Plug that carries one end of a paint roller cover on a fixed steel pin. Measure inward from the end face of the cover's core.

- Core: polypropylene tube, 38.1 mm bore, 41.5 mm outside. The cap turns with it, keeps paint out of it, and is pulled out by hand when the cover is changed. Stay within the core's outside diameter.
- Pin: 6.4 mm journal from 1 to 13 mm inside the core, behind a 12 mm shoulder that takes end thrust. Allow 0.5 mm of end play.
- Arm that holds the pin: its face is 9 mm outside the core.
- Loads: 50 N across the pin, 100 N along it.
- Water-based paint, rinsed daily, no lubricant.
- Quantity: 40,000 a year.

At 50 N on a 6.4 × 12 mm journal the pressure is only 0.65 MPa, so the cap can be its own bearing. I mould it in polypropylene, which stands water and paint. The bore is about 6.8 mm and closed at its inner end, so paint that creeps along the pin goes no further. The journal's tip stays clear of that end; the pin's shoulder, sunk in a 12.6 mm recess, meets the thrust face first.

A 2 mm flange stops against the core. Next to it a short ring, 38.3 mm across, grips and seals the bore with 0.2 mm of interference. The rest of the 14 mm skirt tapers away, so the cap starts easily and only the last few millimetres press. Six ribs, 1.2 mm thick, tie the hub to the skirt without thick sections. Two notches under the flange, 14 mm wide and 1 mm deep, take a fingernail.

The model, in FreeCAD:

```python
"""End cap. Dished face at z = 0. A ring on the skirt grips and seals the core; the closed hub runs on the axle pin."""

import math

import FreeCAD as App
import Part
from FreeCAD import Vector

DRAFT, GAP = 0.6, 0.3
CORE_BORE = 38.1
CAP_D, CAP_FLANGE, CAP_RIM, CAP_DISH = 41, 2, 3, 2
CAP_WALL, SKIRT_L, SKIRT_SEAT, CAP_RIBS, CAP_RIB_T = 2, 14, 1.5, 6, 1.2
CAP_GRIP, CAP_PLAY = 0.2, 0.4  # the skirt's ring over the core's bore; the hub's bore over the journal
NAIL_W, NAIL_H = 14, 1  # two notches under the flange, by which the cap is pulled
THRUST_DEPTH = 3.5
COLLAR_D = 12
JOURNAL_D = 6.4
JOURNAL_L = 12

O, Z = Vector(0, 0, 0), Vector(0, 0, 1)


def fillet_arc(before, corner, after, radius):
    """Arc that rounds the corner between two straight lines."""
    u, v = (before - corner).normalize(), (after - corner).normalize()
    half = u.getAngle(v) / 2
    setback = radius / math.tan(half)
    middle = corner + (u + v).normalize() * (radius / math.sin(half) - radius)
    return Part.Arc(corner + u * setback, middle, corner + v * setback)


skirt, ring, end = CORE_BORE / 2, (CORE_BORE + CAP_GRIP) / 2, CAP_FLANGE + SKIRT_L
recess, bore, floor = COLLAR_D / 2 + GAP, (JOURNAL_D + CAP_PLAY) / 2, THRUST_DEPTH + JOURNAL_L + 1

points = [
    (CAP_D / 2 - CAP_RIM, 0), (CAP_D / 2, 0), (CAP_D / 2, CAP_FLANGE), (ring, CAP_FLANGE),
    (ring - 0.02, CAP_FLANGE + SKIRT_SEAT), (skirt, CAP_FLANGE + 3 * SKIRT_SEAT), (skirt - 0.2, end - 2), (skirt - 0.8, end),
    (skirt - CAP_WALL + 0.1, end), (skirt - CAP_WALL - 0.1, CAP_WALL),
    (recess + CAP_WALL, CAP_DISH + CAP_WALL), (recess + 0.5, THRUST_DEPTH + CAP_WALL),
    (bore + CAP_WALL + 0.1, THRUST_DEPTH + CAP_WALL), (bore + CAP_WALL - 0.1, floor + CAP_WALL),
    (0, floor + CAP_WALL), (0, floor), (bore - 0.05, floor), (bore + 0.05, THRUST_DEPTH),
    (recess, THRUST_DEPTH), (recess, CAP_DISH),
]
points = [Vector(x, 0, z) for x, z in points]
edges, ends = [], []
for i, p in enumerate(points):
    if (
        abs(p.z) < 1e-6
        or bore + 1 < p.x < skirt and min(abs(p.z - CAP_WALL), abs(p.z - THRUST_DEPTH - CAP_WALL)) < 1e-6
    ):
        arc = fillet_arc(points[i - 1], p, points[(i + 1) % len(points)], 0.6)
        edges.append(arc.toShape())
        ends.append((arc.StartPoint, arc.EndPoint))
    else:
        ends.append((p, p))
for i in range(len(ends)):
    edges.append(Part.LineSegment(ends[i - 1][1], ends[i][0]).toShape())
section = Part.Wire(Part.sortEdges(edges)[0])
cap = Part.Face(section).revolve(O, Z, 360)

# ribs, thickest at the dished face
rib_h = floor - CAP_WALL - 1
spread = 2 * rib_h * math.tan(math.radians(DRAFT))
middle = (bore + skirt) / 2
top_l, top_t = (skirt - bore - CAP_WALL - 0.2) / 2, CAP_RIB_T / 2
base_l, base_t = top_l + spread / 2, top_t + spread / 2
rib = Part.makeWedge(
    middle - base_l, 0, -base_t, -top_t, middle - top_l,
    middle + base_l, rib_h, base_t, top_t, middle + top_l,
)
rib.Placement = App.Placement(Vector(0, 0, 1), App.Rotation(Vector(1, 0, 0), 90))
inside = [(0, THRUST_DEPTH + 1), (recess + 0.5, THRUST_DEPTH + 1), (recess + 1, CAP_DISH + 1),
          (skirt - 1, 1), (skirt - 1, end), (0, end)]
inside = Part.makePolygon([Vector(x, 0, z) for x, z in inside + inside[:1]])
inside = Part.Face(inside).revolve(O, Z, 360)
ribs = [rib.rotated(O, Z, i * 360 / CAP_RIBS).common(inside) for i in range(CAP_RIBS)]
cap = cap.multiFuse(ribs).removeSplitter()

notches = Part.makeBox(NAIL_W, CAP_D + 2, NAIL_H, Vector(-NAIL_W / 2, -(CAP_D + 2) / 2, CAP_FLANGE - NAIL_H))
notches = notches.cut(Part.makeCylinder(ring + 0.05, end))

result = cap.cut(notches).removeSplitter()
Part.show(result)
```
